A ball nut is sold without its screw. Until it is mounted, something must take the screw's place and keep the loose balls in their track; afterwards it is thrown away.

- The nut is 193 mm long. Its 6.35 mm balls run on a 51 mm circle, in a track open toward the axis; the nut's bore is 52.5 mm.
- The wipers at both ends leave 45.2 mm free.
- To mount the nut, the fitter holds this part end to end against the screw's thread, whose root is 44.5 mm, and winds the nut across. The screw's end in front of the thread is 30 mm in diameter.
- Two cable ties, 4.8 mm wide, pass through it and hold it in the nut.
- It must not scratch the balls or track, and must stand oil and rough transport.
- One goes with each nut, 300 a year.

Cheap, soft and proof against oil: extruded polypropylene tube meets all three, and needs only sawing, facing and chamfering.

Its 44 mm outside is just under the screw's root, so balls meet a step of only about 0.3 mm as they pass from one to the other. Even with the tube pushed to one side, the balls stay about 1.8 mm deep in the nut's track and cannot fall out.

The 34 mm bore slips over the screw's 30 mm end and leaves room for the ties. That makes the wall 5 mm, stiff enough to butt against the thread by hand.

At 203 mm it stands 5 mm proud at each end, so it can meet the thread before the nut does. Chamfers of 1 mm on the outer edges lead the balls over the joint.

The model, in FreeCAD:

```python
"""Arbor."""

import math
import FreeCAD as App
import Part
from FreeCAD import Vector

BALL_D = 6.35
ARCH_R, ARCH_OFFSET = 3.3, 0.085  # Gothic arch of nut and screw, square to the helix, contact at 47 degrees
FLANGED_L = 95
PLAIN_L = 91
AXIAL_PLAY = 4 * (math.sqrt((ARCH_R - BALL_D / 2) ** 2 - ARCH_OFFSET**2) - ARCH_OFFSET)  # of both nuts on the screw
SQUEEZE = 0.01  # presses the two nuts' balls onto opposite flanks of the screw with 4 kN
SPACER_T = 7 + AXIAL_PLAY + SQUEEZE
ARBOR_D, ARBOR_BORE_D, ARBOR_PROUD, ARBOR_EDGE = 44, 34, 5, 1
LENGTH = FLANGED_L + SPACER_T + PLAIN_L
ARBOR_L = LENGTH + 2 * ARBOR_PROUD

arbor = Part.makeCylinder(ARBOR_D / 2, ARBOR_L)
arbor = arbor.makeChamfer(ARBOR_EDGE, [e for e in arbor.Edges if isinstance(e.Curve, Part.Circle)])
arbor = arbor.cut(Part.makeCylinder(ARBOR_BORE_D / 2, ARBOR_L + 2, Vector(0, 0, -1)))

result = arbor
Part.show(result)
```
